Closed end of a hydraulic cylinder, 260 bar, 60 a year. It joins the barrel to the eye that takes the base pin.

Stations are measured along the cylinder from the pin's axis. The eye offers a flat at 37.5 mm, 40 mm wide and 60 long. The barrel is 114.3 mm outside and 100 inside, and starts at 75 mm. Its end is bevelled at 30 degrees, from a 102 mm diameter outward. The retracted piston comes to rest against your inner face at 100 mm, and an oil port in the barrel wall opens from 104 mm on.

The oil pushes on you with 204 kN at every bite. When the bucket is held open at full pressure, the barrel pulls away from you with 153 kN. Both joints are permanent, and the barrel's must be oil-tight.

The joint to the barrel decides the shape. A weld through the whole wall has π/4 × (114.3² - 100²) = 2,407 mm², so the 153 kN pull makes 64 MPa. To get full depth without reaching inside, the cap brings its own backing: a 99.9 mm spigot, 25 mm long, that also centres the barrel and ends at 100 mm, short of the port.

A ledge of 102 mm diameter and 3 mm width at the spigot's root stops the barrel's end, sets the root gap and melts into the weld. From there a 30 degree flank mirrors the barrel's bevel.

Towards the eye the cap tapers to a 40 mm face, as wide as the flat. The neck opens to 64 mm over the first 12 mm, and this forms the groove for the eye's weld. All of it is S355 turned from bar, spigot and groove first, and it welds to both neighbours.

The model, in FreeCAD:

```python
"""Cap. z = 0 is its face on the eye, 37.5 mm from the pin's axis, and z runs towards the piston."""

from math import radians, tan

import FreeCAD as App
import Part
from FreeCAD import Vector

LEAD = 1  # lead-in chamfer
BORE = 100
BARREL_D = 114.3
ROOT_GAP, ROOT_FACE, WELD_FLANK = 3, 1, 30  # the cap's weld goes right through the wall, on the spigot as its backing
ROOT_D = BORE + 2 * ROOT_FACE
FLANK_L = (BARREL_D - ROOT_D) / 2 * tan(radians(WELD_FLANK))
CAP_L, CAP_SPIGOT, CAP_NECK_D, CAP_NECK_L, CAP_RIM, SPIGOT_D = 62.5, 25, 64, 12, 12, 99.9
ROD_END_D = 40


def groove(d, start, width):
    """The corners (r, z) of a groove's floor."""
    return [(d / 2, start), (d / 2, start + width)]


def half_section(*points):
    """The half section (r, z) of a round piece, ready to revolve about Z."""
    corners = [Vector(x, 0, z) for x, z in points]
    return Part.Face(Part.makePolygon(corners + corners[:1]))


r, seat = BARREL_D / 2, CAP_L - CAP_SPIGOT
cap = half_section((0, 0), (ROD_END_D / 2, 0), (CAP_NECK_D / 2, CAP_NECK_L), (r, seat - CAP_RIM), (r, seat - ROOT_GAP - FLANK_L),
                   *groove(ROOT_D, seat - ROOT_GAP, ROOT_GAP),  # this ledge sets the root gap, and melts into the weld
                   (SPIGOT_D / 2, seat), (SPIGOT_D / 2, CAP_L - LEAD), (SPIGOT_D / 2 - LEAD, CAP_L), (0, CAP_L)
                   ).revolve(Vector(0, 0, 0), Vector(0, 0, 1), 360)

result = cap
Part.show(result)
```
